On a hand-fed tool grinder, the sliding wheelhead is braked by an upright pin of 18 mm diameter, which must be drawn down with about 250 N; this part does it from outside, by fingers alone, in grinding dust, on 200 machines a year. Measured outwards along a level line from the pin's axis, the pin has a 90° countersink that is 12 mm wide at 9 mm, narrows to a 4 mm hole and has its centre 1 mm above the line, and the iron wall has a 10.2 mm hole with an M12 thread from 23 mm to its outer face at 53 mm. Outside the wall a gutter reaches out to 135 mm with its rim 24 mm below the line, and a handwheel passes 49 mm above it.

The countersink sits 1 mm high, so a cone pushed in along the line bears on its lower flank and wedges the pin down. I give the tip a matching 90° cone on a 9.5 mm nose, which passes the 10.2 mm hole.

The M12 thread runs from 26 to 54 mm, so 27 mm engages. About 1 N m at the knob gives 1/(0.2 × 0.012) = 420 N of push. At 45° with a friction of 0.15, 420 × 0.85/1.15 = 310 N of it turns downwards. The whole push also presses the pin against its bore, where friction takes 0.15 × 420 = 63 N, so about 250 N draws the pin down: just what it needs, with nothing to spare.

The 16 mm shank starts at 57 mm, 4 mm clear of the wall, and the thread ends 1 mm clear of it, so the cone seats first, with 1 mm to spare. The shank carries the knob out over the gutter, where fingers reach it. The knob is 26 mm across, knurled and 11 mm above the gutter's rim; it ends at 128 mm, inside the gutter's edge, with a 12 mm recess in its face.

It is turned from C45 bar and blackened.

The model, in OpenSCAD:

```openscad
// Brake screw. Its cone enters the brake pin's seat below the middle, and draws the pin down; z = 0 is the pin's axis.

$fn = 96;

BRAKE_RECESS = [12, 120];  // diameter, floor
BRAKE_TIP = 5;
BRAKE_THREAD = [26, 54];
eps = 0.01;

start = BRAKE_THREAD[0];

module screw() {
    difference() {
        rotate_extrude()
            polygon([
                [0, BRAKE_TIP],
                [1, BRAKE_TIP],
                [4.75, BRAKE_TIP + 3.75],
                [4.75, start],
                [6, start + 1.25],
                [6, 57],
                [7.5, 57],
                [8, 57.5],
                [8, 102],
                [13, 106],
                // the knob is knurled
                for (a = [0 : 5 : 90]) [10 + 3 * cos(a), 125 + 3 * sin(a)],
                [0, 128]
            ]);
        translate([0, 0, BRAKE_RECESS[1]])
            cylinder(d = BRAKE_RECESS[0], h = 128 - BRAKE_RECESS[1] + eps);
    }
}

screw();
```
